Two chips on a drone's main board make 2.8 W, and the heat has to go into the air that the rotors draw lengthwise through the body at up to 40 C.

Datum: the processor's centre on the board's top face, y forward.
- Processor: 10 mm square, 2 W. Radio: 5 mm square, 0.8 W, at y -22. Each carries a soft pad that must be squeezed evenly, from 1 mm to 0.85 mm, to a height of 1.95 mm.
- A screening can, 18.8 mm wide, from y -28 to 8.5, has its top at 1.95 mm. Its two windows over the pads need a metal lid.
- Fixing points: 1.4 mm screws at x 12.3 and -12.3, y 13 and -31. At the front pair, shell posts press down.
- The board ends at x 14.3 and -14.3. Up to 10 mm above it is free at the sides, but for the antennas' plugs at x 12 and -12, y -22, whose 0.8 mm leads run 1 mm above the board.
- A receiver on a 14 mm square foam pad sits on top at y -14.
- 1,000,000 a year, as light as possible.

One sheet can be lid, clamp and heat sink. I stamp it from 0.4 mm aluminium 5052-H32, which conducts well and bends to a 0.4 mm inside radius.

A plate lies on the can at 1.95 mm. Four feet, each 5 mm wide, are cranked down from it to the board, with 1.6 mm holes for the screws. The crank sets the pads' squeeze, whatever the screws' torque. The plate's long edges pass over the antennas' plugs. The leads' tops, at 1 + 0.4 = 1.4 mm, clear it by 0.55 mm; the plugs must be of a low kind that stands no higher.

A flat sheet this thin would bow between screws 44 mm apart and leave the pads loose. Its long edges are therefore turned up as fins, 37 mm long and 5 mm high over the plate. They make it a stiff channel and stand along the airflow, 25.2 mm apart outside. They end 1 mm short of the feet.

Fins and uncovered plate give about 1,700 mm². If the air takes 50 W/m²K, 2.8 W warms them by 33 K; this is to be tested.

CAD program (CadQuery, mm):

```python
"""Heat spreader. A channel on four cranked feet: its two fins stand along the cooling air, and make it stiff enough to squeeze the pads.
The origin is on the board's top face, 3 mm behind the processor's centre."""

import cadquery as cq

BOARD_T = 0.8
CLEAR_D = 1.6
MAIN_Z = 26.9
MAIN_TOP = MAIN_Z + BOARD_T
SHELL_SCREWS = [(12.3, 16), (10.3, -48.4)]
MAIN_SCREW = (12.3, -28)
PROCESSOR_SIZE = (10, 1.1)
PAD_GAP = 0.85
CAN_TOP = MAIN_TOP + PROCESSOR_SIZE[1] + PAD_GAP
SPREADER_T, SPREADER_LEG_X, SPREADER_TAB, SPREADER_FOOT_X, SPREADER_BEND = 0.4, 10, 5, 14, 0.4
SPREADER_Z, SPREADER_FIN = CAN_TOP, (12.6, 5.4, 1)  # it is the can's lid; a fin: its outside, its height, its gap to the feet


def both(*spots):
    """Each spot, and its twin on the left side."""
    return [(side * x, *rest) for x, *rest in spots for side in (1, -1)]


SPREADER_TABS = (SHELL_SCREWS[0][1], MAIN_SCREW[1])
SPREADER_ENDS = (SPREADER_TABS[1] - SPREADER_TAB / 2, SPREADER_TABS[0] + SPREADER_TAB / 2)
SPREADER_WAIST = SPREADER_LEG_X - SPREADER_BEND - 0.6
SPREADER_FIN_ENDS = (SPREADER_ENDS[0] + SPREADER_TAB + SPREADER_FIN[2], SPREADER_ENDS[1] - SPREADER_TAB - SPREADER_FIN[2])

top, leg, low = SPREADER_Z - MAIN_TOP + SPREADER_T / 2, SPREADER_LEG_X + SPREADER_T / 2, SPREADER_T / 2

# a pair of feet with the bridge between them
half = [
    (leg + low, top + low),
    (leg + low, SPREADER_T),
    (SPREADER_FOOT_X, SPREADER_T),
    (SPREADER_FOOT_X, 0),
    (leg - low, 0),
    (leg - low, top - low),
]
hat = (
    cq.Workplane("XZ")
    .polyline(half + [(-x, z) for x, z in reversed(half)])
    .close()
    .extrude(SPREADER_TAB / 2, both=True)
)
for x, z in both((leg + low, top + low), (leg - low, 0)):  # outside the bends
    hat = hat.edges(cq.selectors.NearestToPointSelector((x, 0, z))).fillet(SPREADER_BEND + SPREADER_T)
for x, z in both((leg - low, top - low), (leg + low, SPREADER_T)):  # inside the bends
    hat = hat.edges(cq.selectors.NearestToPointSelector((x, 0, z))).fillet(SPREADER_BEND)

# the channel with its two fins
rear, front = SPREADER_FIN_ENDS
channel = (
    cq.Workplane("XY", origin=(0, (rear + front) / 2, top - low))
    .box(2 * SPREADER_FIN[0], front - rear, SPREADER_FIN[1], centered=(True, True, False))
    .edges("|Y and <Z")
    .fillet(SPREADER_BEND + SPREADER_T)
    .faces(">Z or |Y")
    .shell(-SPREADER_T)
)

spreader = cq.Workplane("XY", origin=(0, sum(SPREADER_ENDS) / 2, top)).box(
    2 * SPREADER_WAIST, SPREADER_ENDS[1] - SPREADER_ENDS[0], SPREADER_T
)
spreader = spreader.union(channel)
for y in SPREADER_TABS:
    spreader = spreader.union(hat.translate((0, y, 0)))
spreader = (
    spreader.copyWorkplane(cq.Workplane("XY", origin=(0, 0, SPREADER_T)))
    .pushPoints(both(SHELL_SCREWS[0], MAIN_SCREW))
    .hole(CLEAR_D)
)

result = spreader
```
